Design the fixed pin on which a toothed-belt idler turns. Each machine has three; we build 300 machines a year, so 900 pins.

Heights are from the top face of the tensioner slide, along the pin's axis:
- The slide is 5 mm thick, tapped M5 × 0.8 right through, and slides on a flat floor.
- A spacer fills 0 to 1.5 mm, a 5 × 13 × 4 bearing 1.5 to 5.5, a second spacer 5.5 to 11.5, and another such bearing 11.5 to 15.5.
- The pin must clamp this stack by the inner rings, which are 7.6 mm across at the shoulder.
- A moving plate passes over at 19 mm.

The belt pulls sideways at 9.5 mm, with up to 270 N when the motor stalls. The pin is fitted from above, indoors, and must not work loose.

Bending settles the material. At the slide's face the moment is 270 × 9.5 = 2,565 N mm. The M5 thread's core is about 4.0 mm, so the stress is near 400 MPa if the clamped spacers carry none of it. Ordinary stainless would yield; tempered 42CrMo4 does not. The pin is turned from tempered bar and blackened.

The 5 mm shank is 20 mm long under the head, so its tip stops 0.5 mm short of the floor. The last 5.5 mm is threaded, starting 1 mm above the slide so that the stack clamps tight.

The head is 7.5 mm across, to press only on the inner ring, and 3 mm high, which leaves 0.5 mm under the moving plate. A slot 1.5 mm wide and 1.4 mm deep takes a screwdriver from above. Thread lock secures it.

The model, in CadQuery:

```python
"""Idler pin. From tempered bar, as the belt pulls at it with 270 N when the motor stalls; thread-locked.

z = 0 is the underside of the head, 15.5 mm above the slide's top face.
"""

import cadquery as cq

IDLER_BEARING = (5, 13, 4)
SPACER_D = 7.5
PIN_L = 20
PIN_HEAD = 3
PIN_SLOT = (1.5, 1.4)

PIN_R = IDLER_BEARING[0] / 2
PIN_OUTSIDE = [(PIN_R - 0.6, -PIN_L), (PIN_R, 0.6 - PIN_L), (PIN_R, 0), (SPACER_D / 2, 0), (SPACER_D / 2, PIN_HEAD - 0.4), (SPACER_D / 2 - 0.4, PIN_HEAD)]

pin = (
    cq.Workplane("XZ")
    .polyline([(0, -PIN_L), *PIN_OUTSIDE, (0, PIN_HEAD)])
    .close()
    .revolve(360, (0, 0), (0, 1))
)
slot = (
    cq.Workplane("XY", origin=(0, 0, PIN_HEAD - PIN_SLOT[1]))
    .rect(SPACER_D, PIN_SLOT[0])
    .extrude(PIN_SLOT[1])
)

result = pin.cut(slot)
```
